- Closes a chemical tank's neck. One tank has two such necks, a filler and an outlet, and one design must serve both.
- Datum: the tank's wall, heights along the neck.
- Neck: flange 66 mm across up to 3 mm; M60x2 outside thread from 7 to 19 mm; flat rim at 19 mm.
- On the rim lies a foam gasket, 60 x 43 mm and 3 thick, to be squeezed by 1 mm.
- In the centre it takes a fitting with an M16x1.5 thread 8 mm long: a hose elbow at the outlet, a plug at the filler.
- Liquid head 0.02 bar, up to 2.2 times that in flight.
- Opened by gloved hands many times a day; sun and farm chemicals.
- Yearly need: 400.

The same cap with an M16x1.5 port serves both necks: the plug closes it at the filler, and the elbow makes it the outlet. That leaves one spare to stock.

Polypropylene resists the chemicals and turns well. Plain grades turn brittle in the sun, so the bar must be a UV-stabilised one. At 400 a year I turn it from bar; a mould for an inside thread would need an unscrewing core.

The roof is 9 mm thick, to hold the fitting's 8 mm of thread. The room below it is 16 mm deep: 12 mm of M60x2 and a 4 mm relief where the tool runs out. With the gasket squeezed to 2 mm, the skirt ends 5 mm above the wall, 2 mm clear of the flange. So the gasket takes the clamping force, and the cap cannot bottom first.

The outside is 76 mm across, which leaves an 8 mm skirt and a full handful. The rim is smooth, so grip with wet gloves has to be tried.

CAD program (build123d, mm):

```python
"""Tank cap, red; the same piece serves the outlet and the filler.

z = 0 is the skirt's open end, 5 mm above the tank's wall when the cap is closed; z points away from the tank.
"""

from build123d import *

THREAD_D = 60
CAP_D = 76
CAP_H = 25
CAP_TOP = 9
CAP_PORT = 16


def spun(points, at=Plane.XY):
    """The body of a half section of (radius, height) about that plane's z."""
    face = Face(Wire.make_polygon([at.from_local_coords((r, 0, z)) for r, z in points]))
    return Solid.revolve(face, 360, Axis(at.origin, at.z_dir))


CAP_ROOM = CAP_H - CAP_TOP
CAP_RELIEF = 4

thread, rim = THREAD_D / 2, CAP_D / 2
with BuildPart() as cap:
    add(spun([(thread + 0.6, 0), (rim, 0), (rim, CAP_H - 5), (rim - 5, CAP_H), (CAP_PORT / 2, CAP_H), (CAP_PORT / 2, CAP_ROOM), (thread + 0.5, CAP_ROOM), (thread + 0.5, CAP_ROOM - CAP_RELIEF),
              (thread, CAP_ROOM - CAP_RELIEF), (thread, 0.6)]))

result = cap.part
```
